A gripper's finger is swung by a crank on each face of the palm. Both cranks sit on one hexagon axle, which this wheel turns.

- Worm: hardened and tempered steel, right-hand, single start, module 2, pitch diameter 23.8 mm, lead angle 4.8°. Its axis is 32 mm away and square to the wheel's.
- Ratio 20 to 1.
- Room for the teeth: 46 mm across, 16.4 mm wide.
- Bearings: plain 18 mm bores in aluminium on both sides, from 8.2 to 20 mm off the wheel's middle plane. The cranks begin at 20.3 mm.
- Axle: hexagon, 12 mm across flats, passing right through. With one of its corners at 0°, the worm lies at 126° when the jaws are shut, and a thread crest then faces the wheel.
- Torque: 28 N m in use, up to 56 N m if only this finger meets resistance, over 26° of slow travel.
- Grease for life; 40 a year.

Steel sliding on steel would gall, so the wheel is phosphor bronze: turned from bar, hobbed at the worm's 4.8° and broached for the hexagon.

Twenty teeth of module 2 give a pitch radius of 20.07 mm, which with the worm's 11.9 mm makes up the 32 mm between the axes. The tips stand at 44.1 mm, inside the 46 mm room. The rim is 16 mm wide.

At 56 N m the tooth force is 56 / 0.0201 = 2.8 kN. On one tooth, 2,800 / (16 × 2 × 0.32) is about 270 MPa, so the bar must be hard-drawn. The teeth are plain helical, without a throat, so contact is local; wear is the first thing to test.

Hub and wheel are one piece. The hub runs in the aluminium with 0.04 mm of play and ends at ±20.3 mm, where it meets the cranks. A tooth gap is set at 126° from the hexagon's corner, to take the worm's thread with the jaws shut.

The model, in build123d:

```python
"""Front worm wheel."""

import math
from build123d import *

LEAD_IN = 0.5
RUNNING = 0.04
EASY = 0.12
WHEEL_BACKLASH = 0.15
PALM_HALF = 20
WORM_MODULE = 2
WHEEL_TEETH = 20
WORM_D = 23.8
WHEEL_WIDE = 16
WORM_ANGLE = math.degrees(math.asin(WORM_MODULE / WORM_D))
CRANK_ANGLE = 36
CRANK_HEX = 12
SIDE_PLAY = 0.3
X, Y, Z = Vector(1, 0, 0), Vector(0, 1, 0), Vector(0, 0, 1)


def polar(r, angle, centre=(0, 0)):
    return centre[0] + r * math.cos(math.radians(angle)), centre[1] + r * math.sin(math.radians(angle))


def bolt_circle(pcd, count, start=0, centre=(0, 0)):
    return [polar(pcd / 2, start + 360 * k / count, centre) for k in range(count)]


def outline(points, radius=0):
    """A polygon with rounded corners; a third number is that corner's own radius."""
    corners = []
    for before, here, after in zip([points[-1], *points], points, [*points[1:], points[0]]):
        p, r = Vector(here[:2]), here[2] if len(here) > 2 else radius
        a, b = (Vector(before[:2]) - p).normalized(), (Vector(after[:2]) - p).normalized()
        half = math.acos(max(-1, min(1, a.dot(b)))) / 2
        back = r / math.tan(half)
        corners.append((p + a * back, p + (a + b).normalized() * (r / math.sin(half) - r), p + b * back) if back > 0.01 else (p,))
    with BuildSketch(mode=Mode.PRIVATE) as sketch:
        with BuildLine():
            for corner, following in zip(corners, [*corners[1:], corners[0]]):
                if len(corner) > 1:
                    ThreePointArc(*corner)
                if (corner[-1] - following[0]).length > 1e-6:
                    Line(corner[-1], following[0])
        make_face()
    return sketch.sketch


def hexagon(across):
    return outline(bolt_circle(across / math.cos(math.pi / 6), 6))


def gear_outline(module, teeth, backlash, helix=0):
    """Involute teeth of 20 degrees, the first on +x."""
    slant = math.cos(math.radians(helix))
    r, pressure = module * teeth / 2 / slant, math.atan(math.tan(math.radians(20)) / slant)
    base, root, tip = r * math.cos(pressure), r - 1.25 * module, r + module
    unrolled = lambda at: math.tan(math.acos(base / at)) - math.acos(base / at)
    half = lambda at: math.degrees(math.pi / 2 / teeth - backlash / 2 / r + unrolled(r) - unrolled(max(at, base)))
    radii = [max(base, root) + (tip - max(base, root)) * k / 4 for k in range(5)]
    with BuildSketch(mode=Mode.PRIVATE) as sketch:
        with BuildLine():
            for k in range(teeth):
                middle, step = 360 * k / teeth, 360 / teeth
                for side in (-1, 1):
                    Spline(*(polar(at, middle + side * half(at)) for at in radii))
                    if root < base:
                        Line(polar(root, middle + side * half(root)), polar(base, middle + side * half(base)))
                ThreePointArc(polar(tip, middle - half(tip)), polar(tip, middle), polar(tip, middle + half(tip)))
                ThreePointArc(polar(root, middle + half(root)), polar(root, middle + step / 2), polar(root, middle + step - half(root)))
        make_face()
    return sketch.sketch


def pad(sketch, start, end, along="z", mode=Mode.ADD):
    """Extrudes a sketch between two levels. It is drawn in (x, y) along z, in (x, z) along y and in (y, z) along x."""
    plane, way = {"x": (Plane.YZ, X), "y": (Plane.XZ, Y), "z": (Plane.XY, Z)}[along]
    extrude(sketch.moved(Pos(way * min(start, end)) * plane.location), amount=abs(end - start), dir=way, mode=mode)


def pocket(sketch, start, end, along="z"):
    pad(sketch, start, end, along, Mode.SUBTRACT)


def turned(profile, mode=Mode.ADD):
    """Revolves (diameter, z) points about z; a third number chamfers that corner."""
    points, corners = [], [Vector(p[0] / 2, p[1]) for p in profile]
    for before, here, after, given in zip([corners[-1], *corners], corners, [*corners[1:], corners[0]], profile):
        points += [here + (other - here).normalized() * given[2] for other in (before, after)] if len(given) > 2 else [here]
    revolve(outline([(p.X, p.Y) for p in points]).moved(Plane.XZ.location), Axis.Z, mode=mode)


CRANK_FACE = PALM_HALF + SIDE_PLAY


def wheel_hub():
    turned([(CRANK_HEX, -CRANK_FACE), (18 - RUNNING, -CRANK_FACE, LEAD_IN), (18 - RUNNING, CRANK_FACE, LEAD_IN), (CRANK_HEX, CRANK_FACE)])


phase = 90 + CRANK_ANGLE + 180 / WHEEL_TEETH

twist = math.degrees(WHEEL_WIDE * math.sin(math.radians(WORM_ANGLE)) / (WORM_MODULE * WHEEL_TEETH / 2))
teeth = gear_outline(WORM_MODULE, WHEEL_TEETH, WHEEL_BACKLASH, WORM_ANGLE).face().moved(Location((0, 0, -WHEEL_WIDE / 2), phase - twist / 2))
with BuildPart() as wheel:
    add(Solid.extrude_linear_with_rotation(teeth, (0, 0, 0), (0, 0, WHEEL_WIDE), twist))
    wheel_hub()
    pocket(hexagon(CRANK_HEX + EASY), -CRANK_FACE, CRANK_FACE)

result = wheel.part
```
